Five soft water tubes, clipped side by side and together about 25 mm wide, hang in a loop behind the elbow of a small plastic robot arm, and something must keep them out of the joint. Seen from the side, with the elbow's axis as datum, the arm offers a screw boss 11 mm behind and 22 mm below. Its column has a straight rear edge from 18 mm behind and 19 mm below down to 14 mm behind and 29 mm below. The boss's seat lies 6.4 mm from the arm's middle plane. The forearm's round root, 13.5 mm in radius, turns about the axis and reaches 6.1 mm from that plane. The tubes lean on the piece with a few newtons. 100,000 a year.

This is a fender: light load, but it must stand well clear of the joint and not twist.

A strut leaves the column, runs out to about 35 mm behind the axis, and returns to the joint just above it. The tubes meet a closed corner and cannot hook behind it. The returning end stops 15.8 mm from the axis, 2.3 mm outside the forearm's root.

One screw holds a tab 1.6 mm thick on the boss. A single screw would let the strut swing, so the strut's foot lies along the column's rear edge for 10 mm, with about 0.2 mm of gap. That doesn't hold it quite still: the foot meets the column only 5 mm from the screw, and the returning end is 24 mm from it, so tubes that push from behind can swing the end in by 0.2 / 5 x 24 = 1 mm, and the play round the screw adds about 0.5 mm. An end set close, 0.3 mm outside the forearm's root, would rub on it. With 2.3 mm, about 0.8 mm is left when the strut has swung in, and the gap is still too narrow for a tube.

It is 11.2 mm wide; since the tubes are clipped together, fending off part of the row is enough. Pockets from both sides leave a 2 mm web with thin rims, which is stiff and cools evenly. ABS is enough for a few newtons. The tool opens sideways and needs no slide.

The model, in CadQuery:

```python
"""Elbow bracket."""

import cadquery as cq

DRAFT = 0.6
THROUGH = 2.9
UPPER_HALF = 10
COLUMN_BACK = 6.4
TAB_BACK = 4.8
COVER_SCREWS = [(7, 67), (21, 61.5), (19.1, 99.4), (34, 97)]


def make_elbow_bracket():
    """A strut behind the elbow that fends the tubes off the joint.
    x is measured from the arm's middle plane, y runs to the rear and z up; the elbow's axis lies at y = 23, z = 119."""
    # The returning end stops 15.8 from the elbow's axis, so that it clears the forearm's root when the strut swings in
    end = [(38.4, 123.3), (39, 118.1), (51, 109.7), (53.55, 115.875)]
    strut = [(37.6, 90.2), (39.6, 87.4), (56, 104), (58.6, 113.4), (50.52, 117.36), (48.17, 115.04), (41.15, 99.8)]
    strut_sketch = cq.Sketch().polygon(strut + strut[:1]).vertices(">X").fillet(1.5)

    # Two convex limbs meet in the inner corner; both are drafted both ways from the parting
    parting = cq.Workplane("YZ", origin=(COLUMN_BACK, 0, 0))
    part = None
    for level in (TAB_BACK, 16):
        depth = level - COLUMN_BACK
        half = parting.placeSketch(strut_sketch).extrude(depth, combine=False, taper=DRAFT)
        half = half.union(parting.polyline(end).close().extrude(depth, combine=False, taper=DRAFT))
        part = half if part is None else part.union(half)

    # the screw holds it on the boss
    screw_y, screw_z = COVER_SCREWS[-1]
    tab_sketch = cq.Sketch().push([(2.8, 0)]).rect(12.4, 6.8).reset().vertices().fillet(1)
    tab = (
        cq.Workplane("YZ", origin=(COLUMN_BACK, screw_y, screw_z))
        .transformed(rotate=(0, 0, -20))
        .placeSketch(tab_sketch)
        .extrude(TAB_BACK - COLUMN_BACK, taper=DRAFT)
    )
    part = part.union(tab)

    for face, web in ((TAB_BACK, UPPER_HALF - 0.2), (16, UPPER_HALF + 1.8)):
        pockets = (
            cq.Workplane("YZ", origin=(face, 0, 0))
            .polyline([(41, 91.4), (52.6, 103), (46.6, 106.6), (42.9, 98.6)])
            .close()
            .polyline([(40.6, 118.9), (47.6, 114.1), (54, 114.1), (40.5, 120.6)])
            .close()
            .moveTo(51.8, 109)
            .circle(6 / 2)
            .extrude(web - face, taper=DRAFT)
        )
        part = part.cut(pockets)

    screw_hole = (
        cq.Workplane("YZ", origin=(TAB_BACK, screw_y, screw_z))
        .circle(THROUGH / 2)
        .extrude(COLUMN_BACK - TAB_BACK)
    )
    return part.cut(screw_hole)


result = make_elbow_bracket()
```
